On a small drone the battery is plugged in by hand at the rear, through a thin canopy wall that can't take the push. Design the support behind the socket.
- Datum: the front face of the socket's flange, the craft's centre line, and the top of the frame's lower plate.
- Socket: XT60 panel type. Its body, 16.2 x 8.8 mm with one side keyed, reaches 10 mm forward of the flange, centred 14.5 mm above the plate. Two M3 screws, 25 mm apart and level with it, come from behind through canopy and flange.
- Lower plate, 2 mm thick: two M3 screws come up from below at 19 mm either side, 4.7 mm forward of the flange.
- An upper plate lies 21 mm above the lower one.
- A hand pushes or pulls the plug with up to 50 N, many times a week.
- The canopy comes off for service, so the threads must last.
- 50 a year.

The push acts 14.5 mm above the plate, so this is a small upright wall that must not tip. I make it 8.5 mm deep and 46 mm wide at the foot, narrowing to 34 mm at the top, and 20.5 mm high to stay under the upper plate.

Pushed with 50 N, it tips about its front edge, 3.8 mm ahead of the screws: 50 x 14.5 / 3.8 = 190 N, or 95 N on each screw. Threads cut in nylon would wear with that and with repeated service, so all four screws go into brass M3 inserts set with heat. The two for the socket have bores right through the wall; the two in the foot are 5.5 mm deep.

A keyed opening passes the socket's body with 0.2 mm all round and leaves over 2 mm of nylon to the inserts beside it. Below it the wall is open, 28 mm wide and 7 mm high, so the bracket stands on two feet. It is sintered in PA12, which forms the keyed opening without tooling.

CAD program (CadQuery, mm):

```python
"""Tail bracket. +y is forward and +z up; the front face of the socket's flange lies at y = -94.7, and the lower plate's top at z = -19."""

import cadquery as cq

INSERT_D, INSERT_L = 4, 4  # brass heat-set insert M3
LEAD_IN = 0.3
FLOOR_Z = -19
CANOPY = [(-93, 46, 28, 26, 42), (-77, 49, 29, 27, 46), (-61, 50, 30, 28, 50), (-45, 49, 30, 27, 52), (-29, 46, 29, 25, 53),
          (-13, 44, 27, 23, 53), (3, 44, 27, 23, 54), (19, 45, 29, 25, 55), (35, 47, 33, 29, 57), (51, 50, 35, 32, 56),
          (67, 50, 33, 33, 50), (83, 48, 27, 33, 41), (101, 44, 18, 32, 30)]
CANOPY_WALL = 1.3
CANOPY_EDGE = 6
TAIL_Y = CANOPY[0][0] - CANOPY_EDGE
XT60_Z, XT60_HOLES = -4.5, 25  # XT60E panel socket
XT60_BACK = TAIL_Y + CANOPY_WALL + 3  # front face of the socket's flange
TAIL_SCREWS = [(x, TAIL_Y + 9) for x in (19, -19)]


def xt_outline(width, height):
    """The keyed section of XT30 and XT60 plugs."""
    w, h, key = width / 2, height / 2, height / 3
    return [(-w, -h), (w - key, -h), (w, key - h), (w, h - key), (w - key, h), (-w, h)]


socket = cq.Workplane("XZ", origin=(0, XT60_BACK, XT60_Z))
underside = cq.Workplane(cq.Plane(origin=(0, 0, FLOOR_Z), xDir=(1, 0, 0), normal=(0, 0, -1)))

# Takes the push of the battery plug
way = socket.polyline(xt_outline(16.6, 9.2)).close().extrude(-9).edges("|Y and <X").fillet(0.5)
wall = [(23, FLOOR_Z), (23, FLOOR_Z + 7), (17, XT60_Z + 6)]
bracket = (
    cq.Workplane("XZ", origin=(0, XT60_BACK, 0))
    .polyline(wall + [(-x, z) for x, z in wall[::-1]])
    .close()
    .extrude(-8.5)
    .edges("|Y").edges(">>Z[1]").fillet(2)
    .edges("|Y").edges(">Z").fillet(4)
    .cut(cq.Workplane("XY").box(28, 9, 7, centered=(True, False, False)).translate((0, XT60_BACK, FLOOR_Z)))
    .cut(way)
    .copyWorkplane(socket)
    .pushPoints([(side * XT60_HOLES / 2, 0) for side in (1, -1)])
    .cskHole(INSERT_D, INSERT_D + 2 * LEAD_IN, 90, depth=9)
    .copyWorkplane(underside)
    .pushPoints([(x, -y) for x, y in TAIL_SCREWS])
    .cskHole(INSERT_D, INSERT_D + 2 * LEAD_IN, 90, depth=INSERT_L + 1.5)
)

result = bracket
```
